A desk lamp needs 4,000 ballast pieces a year to keep it upright: the rest of the lamp weighs 0.95 kg, it stands on a glued felt pad of 88 mm radius, and it must bear at least 2.2 N m of tipping. Measured up from the ballast's underside, a thin cover needs support at 13.7 mm around the centre and at 11.2 mm between radii 77 and 83 mm; between them its inside falls in five 0.5 mm steps, at radii 23, 36, 49, 62 and 75 mm, and its wall comes down flush with the underside at 90.2 mm radius, with a 6.5 mm inside corner. A 13.4 mm threaded tube comes down the axis to 2 mm above the underside, and its 22 × 0.8 mm washer and its nut, 17 mm across flats and 4 mm high, must stay clear of the desk and be reached by a spanner.

Bearing 2.2 N m at 88 mm takes 2.2 / (9.81 × 0.088) = 2.55 kg in all, so at least 1.6 kg here. Cast iron filling the cover gives about 0.27 litres, or 1.9 kg, and the lamp then bears 2.5 N m.

It is sand cast, with 3° of draft below a parting line 5.5 mm up. Only the faces that matter are milled: the boss of about 40 mm at the centre, the land near the rim, and the nut's seat. Boss and land are cast 1.5 mm high for this. Between them the iron stays roughly 1 mm below the cover's steps, so a rough casting cannot lift the sheet. The outside is 178 mm across, 1.2 mm clear of the cover's wall all round.

Underneath, a 40 mm recess lets a socket spanner in. Its 26 mm seat lies 7 mm deep, so washer and nut end 2.2 mm above the underside. The 14 mm hole clears the tube.

The part in CadQuery (millimetres):

```python
"""Weight."""

import math
import cadquery as cq

BASE_H = 16
COVER_T = 0.76
RINGS = 5
RING_DROP = 0.5
BASE_HOLE = 14
FELT_T = 1.5
WEIGHT_D, WEIGHT_PARTING, WEIGHT_STOCK, WEIGHT_CLEAR = 178, 5.5, 1.5, 0.8  # it fills the cover, but for WEIGHT_CLEAR under the rings
BOSS_D, BOSS_H = 40, BASE_H - COVER_T - FELT_T
LAND_D, LAND_H = 156, BOSS_H - RINGS * RING_DROP  # the cover's rim lies on this land
RECESS_D, RECESS_H, NUT_SEAT_D = 40, 7, 26
DRAFT = 3
SLOPE = math.tan(math.radians(DRAFT))


def turned(*points, radius):
    """A solid of revolution about z from (radius, z) corners, which may be rounded."""
    profile = cq.Sketch().polygon([*points, points[0]])
    for point, r in zip(points, radius):
        if r:
            profile = profile.reset().vertices(cq.selectors.NearestToPointSelector(point)).fillet(r)
    return cq.Workplane("XZ").placeSketch(profile.reset()).revolve(360, (0, 0, 0), (0, 1, 0))


def tube(outside, bore, length):
    return cq.Workplane("XY").circle(outside / 2).circle(bore / 2).extrude(length)


def weight_casting():
    """With stock on the boss and the land."""
    r, floor, land = WEIGHT_D / 2, WEIGHT_PARTING, LAND_D / 2
    return turned((0, floor), (RECESS_D / 2 - 2, floor), (RECESS_D / 2, 0), (r - floor * SLOPE, 0), (r, floor), (r - 0.2, LAND_H - 4),
                  (r - 7, LAND_H + WEIGHT_STOCK), (land + 1, LAND_H + WEIGHT_STOCK), (land - 2, LAND_H - WEIGHT_CLEAR),
                  (BOSS_D / 2 + 2, BOSS_H - RING_DROP - WEIGHT_CLEAR), (BOSS_D / 2 - 2, BOSS_H + WEIGHT_STOCK), (0, BOSS_H + WEIGHT_STOCK),
                  radius=[0, 3, 0, 1, 0, 3, 0, 0, 4, 4, 0, 0])


result = (
    weight_casting()
    .cut(cq.Workplane("XY", origin=(0, 0, BOSS_H)).circle(WEIGHT_D / 2).extrude(2 * WEIGHT_STOCK))
    .cut(tube(WEIGHT_D, LAND_D - 10, BOSS_H).translate((0, 0, LAND_H)))
    .cut(cq.Workplane("XY").circle(NUT_SEAT_D / 2).extrude(RECESS_H))
    .cut(cq.Workplane("XY").circle(BASE_HOLE / 2).extrude(BASE_H))
)
```
